A U-shaped carrier swings under a patient's foot about the ankle's axis and holds a second drive, which turns the foot in and out. Datum: the ankle's centre, on that axis.

- It hangs between two bearing faces, 129 mm to either side, with about 0.4 mm of play at each. A hub with a 13 mm spigot is welded in at each end.
- The drive sits inside the U, on either of two seats, for the left or right leg. Each seat squarely faces the ankle's centre from 224 mm away, 22° to its side of the middle line.
- The drive's cheeks, 30.15 mm apart, straddle the seat. An M8 stud passes through, and a 5 mm dowel 11.5 mm from the stud, straight across the strip on the toes' side, sets the angle.
- A small guide block takes two M3 screws, 21 and 29 mm toward the middle from the stud of the seat farther from the driven end, and 4.5 mm off centre on the dowel's side.
- Load: 26.5 N m about the axis, driven from one end only, and 21.5 N m about the stud from the second drive; 30 and 25 N m at their peaks.
- 300 a year; wiped down daily.

One strip of 6.35 mm S355, laser cut and bent, makes the whole U without a weld between its seats and its ends. Nickel plating resists the wiping.

The strip is 30 mm wide at the seats, to fit between the drive's cheeks with 0.15 mm to spare, and narrows to 24 mm at the ends. Six bends give a flat bottom, two facets at 22° and two arms. The lower four have a 6.5 mm inside radius; the upper two turn the other way by only 7°, with about 13 mm. The bottom's outside lies 231 mm below the axis, which puts each seat where it faces the ankle's centre. The ends are 257.2 mm apart outside, for 0.4 mm of play on each side.

Each seat has a 9 mm hole for the stud and an open notch, 5.2 mm wide, for the dowel. These leave only 15 mm of the strip's width, so the empty seat needs an overload test, with both drives at their peaks, since the second drive's torque twists it too. For this the second drive must sit on the seat farther from the driven end, or the first drive's torque never passes through the empty one. Each drive must push both ways, as their twists add in one pairing and oppose in the other.

Bending is done from the ends inward. The hubs' holes are drilled afterwards in one line, because six bends would not keep two laser-cut holes true.

The part in build123d (millimetres):

```python
"""Stirrup. Origin on the ankle's centre, y along the axis to the driven end, z up the middle line; the toes' side is -x."""

import math
from build123d import *

HEAVY = 6.35
BRAKE_R = 6.5  # inside radius of bends in heavy plate
CLEAR = {2: 2.2, 3: 3.4, 4: 4.5, 5: 5.5, 6: 6.6, 8: 9}
PIVOT_X, PIVOT_Z = 423, 51
STRUT_L = 280
STRUT_ANGLE = 31
RAIL_SLOPE = 27.5
RAIL_Y = 139
HINGE_X = 112
HINGE_DROP = 101
BALL_W = 18
HUB_SPIGOT = 13
STIRRUP_SWING = 61
END_PLAY = 0.4  # at each bush's flange
STIRRUP_W, EYE_W, STIRRUP_Y, STIRRUP_KINK, STIRRUP_DEPTH, STIRRUP_FLAT = 30, 24, RAIL_Y - BALL_W / 2 - 1 - END_PLAY, 40, 231, 44
FACET_ANGLE, FACET_L = 22, 110
FACET_SEAT = STIRRUP_DEPTH * math.sin(math.radians(FACET_ANGLE)) - STIRRUP_FLAT * math.cos(math.radians(FACET_ANGLE))  # so far up the facet, the seat's axis runs through the ankle's centre
DOWEL_D = 5
DOWEL_R = 11.5
REST_AT = 25
STUD_D = 8


def polar(r, degrees):
    return r * math.cos(math.radians(degrees)), r * math.sin(math.radians(degrees))


def facing(origin, z, x=None):
    """A place whose z axis points the given way."""
    return Plane(origin=origin, z_dir=z, x_dir=x).location


SIDES = (-1, 1)
STRUTS = Pos(PIVOT_X, 0, PIVOT_Z) * Rot(0, STRUT_ANGLE, 0)  # this and the next three place the part in the machine, and cancel out in the holes' places
HINGE = Pos((STRUTS * Pos(-STRUT_L, 0, 0)).position)
CRADLE = HINGE * Rot(0, -RAIL_SLOPE, 0) * Pos(-HINGE_X, 0, HINGE_DROP)
STIRRUP = CRADLE * Rot(0, STIRRUP_SWING, 0)
SEATS = {s: STIRRUP * Pos(0, s * STIRRUP_FLAT, -STIRRUP_DEPTH) * Rot(s * FACET_ANGLE, 0, 0) * Pos(0, s * FACET_SEAT, HEAVY) for s in SIDES}


def course(stations):
    """The straight legs of a line that runs round circles (x, y, r); r > 0 turns left, 0 is an end."""
    legs = []
    for (ax, ay, ar), (bx, by, br) in zip(stations, stations[1:]):
        heading = math.atan2(by - ay, bx - ax) - math.asin((br - ar) / math.hypot(bx - ax, by - ay))
        way, left = Vector(math.cos(heading), math.sin(heading)), Vector(-math.sin(heading), math.cos(heading))
        legs.append((Vector(ax, ay) - left * ar, Vector(bx, by) - left * br, way, left))
    return legs


def rounded(corners, closed=False):
    """Circles for course() that round the corners (x, y, r) of a polyline."""
    ring = [corners[-1], *corners, corners[0]] if closed else corners
    out = []
    for a, b, c in zip(ring, ring[1:], ring[2:]):
        back, on = (Vector(*a[:2]) - Vector(*b[:2])).normalized(), (Vector(*c[:2]) - Vector(*b[:2])).normalized()
        centre = Vector(*b[:2]) + (back + on).normalized() * (b[2] / math.sin(math.radians(back.get_angle(on)) / 2))
        out.append((centre.X, centre.Y, math.copysign(b[2], on.cross(back).Z)))
    return out if closed else [(*corners[0][:2], 0), *out, (*corners[-1][:2], 0)]


def shifted(stations, left_by):
    """The same course, further to the left."""
    legs = course(stations)
    first, last = legs[0][0] + legs[0][3] * left_by, legs[-1][1] + legs[-1][3] * left_by
    return [(first.X, first.Y, 0), *[(x, y, r - left_by) for x, y, r in stations[1:-1]], (last.X, last.Y, 0)]


def mirrored(half):
    """A course that is symmetric about x = 0, from its first half."""
    return [*half, *[(-x, y, r) for x, y, r in reversed(half) if x]]


def edges_of(legs, closed=False):
    lines = [Edge.make_line(a, b) for a, b, _, _ in legs]
    pairs = zip(legs, [*legs[1:], legs[0]] if closed else legs[1:])
    return lines + [Edge.make_tangent_arc(p[1], p[2], q[0]) for p, q in pairs if (p[1] - q[0]).length > 1e-6]


def upward(face):
    return face if face.normal_at().Z > 0 else -face


def band(stations, thickness):
    """The section of a strip whose middle follows the course."""
    one, other = (course(shifted(stations, s * thickness / 2)) for s in SIDES)
    ends = [Edge.make_line(one[0][0], other[0][0]), Edge.make_line(one[-1][1], other[-1][1])]
    return upward(Face(Wire(edges_of(one) + edges_of(other) + ends)))


def hull(circles, inset=0):
    """The face inside a closed course, anticlockwise."""
    return upward(Face(Wire(edges_of(course([(x, y, r - inset) for x, y, r in [*circles, circles[0]]]), closed=True))))


def outline(corners, inset=0):
    """An anticlockwise polygon whose corners (x, y, r) are rounded."""
    return hull(rounded(corners, closed=True), inset)


def chamfered(profile):
    """The points (r, z) of a half section; a third number chamfers that corner."""
    points = []
    for before, corner, after in zip([profile[-1], *profile], profile, [*profile[1:], profile[0]]):
        here = Vector(*corner[:2])
        points += [here + (Vector(*p[:2]) - here).normalized() * corner[2] for p in (before, after)] if len(corner) > 2 else [here]
    return [(p.X, p.Y) for p in points]


def turned(profile):
    """A half section to revolve about z."""
    return Plane.XZ * Face(Wire.make_polygon(chamfered(profile)))


def revolved(profile):
    with BuildPart() as part:
        revolve(turned(profile), Axis.Z)
    return part.part


def bore(d, origin, way, depth, point=False):
    """A drilled hole, with the drill's point if it is blind."""
    return revolved([(0, 0), (d / 2, 0), (d / 2, depth), (0, depth + point * 0.3 * d)]).moved(facing(origin, way))


def through_edges(part, length):
    """The straight edges that cross a sheet of that thickness at its corners."""
    return part.edges().filter_by(GeomType.LINE).filter_by(lambda e: abs(e.length - length) < 1e-4)


Y = Vector(0, 1, 0)
KNEE = (STIRRUP_FLAT + polar(FACET_L, FACET_ANGLE)[0], polar(FACET_L, FACET_ANGLE)[1] - STIRRUP_DEPTH)
STIRRUP_COURSE = shifted(rounded(mirrored([(-STIRRUP_Y, EYE_W / 2, 0), (-STIRRUP_Y, -STIRRUP_KINK, BRAKE_R + HEAVY), (-KNEE[0], KNEE[1], BRAKE_R + HEAVY),
                                           (-STIRRUP_FLAT, -STIRRUP_DEPTH, BRAKE_R + HEAVY)])), HEAVY / 2)
REST_SCREWS = [(-4.5, s * 4) for s in SIDES]

with BuildPart() as part:
    extrude(Plane.YZ * band(STIRRUP_COURSE, HEAVY), STIRRUP_W / 2, both=True)
    side = [(STIRRUP_W, -STIRRUP_DEPTH - 1, 0), (STIRRUP_W, KNEE[1], 0), (STIRRUP_W / 2, KNEE[1] + 20, 0), (EYE_W / 2, -STIRRUP_KINK - 10, 0), (EYE_W / 2, EYE_W, 0)]
    extrude(Plane.XZ * outline(mirrored(side)), 2 * RAIL_Y, both=True, mode=Mode.INTERSECT)  # the arms narrow toward their eyes
    fillet(through_edges(part, HEAVY).sort_by(Axis.Z)[-4:], EYE_W / 2 - 0.5)
    add(bore(HUB_SPIGOT, (0, -RAIL_Y, 0), Y, 2 * RAIL_Y), mode=Mode.SUBTRACT)
    for s in SIDES:  # a seat for the drive on each facet: a hole for its stud, and a notch for its dowel
        with BuildSketch(Plane(STIRRUP.inverse() * SEATS[s])):
            Circle(CLEAR[STUD_D] / 2)
            with Locations((-DOWEL_R - 5, 0)):
                SlotCenterToCenter(10, DOWEL_D + 0.2)
            if s < 0:
                with Locations(*[(x, y + REST_AT) for x, y in REST_SCREWS]):
                    Circle(1.5)
        extrude(amount=-HEAVY, mode=Mode.SUBTRACT)

result = part.part
```
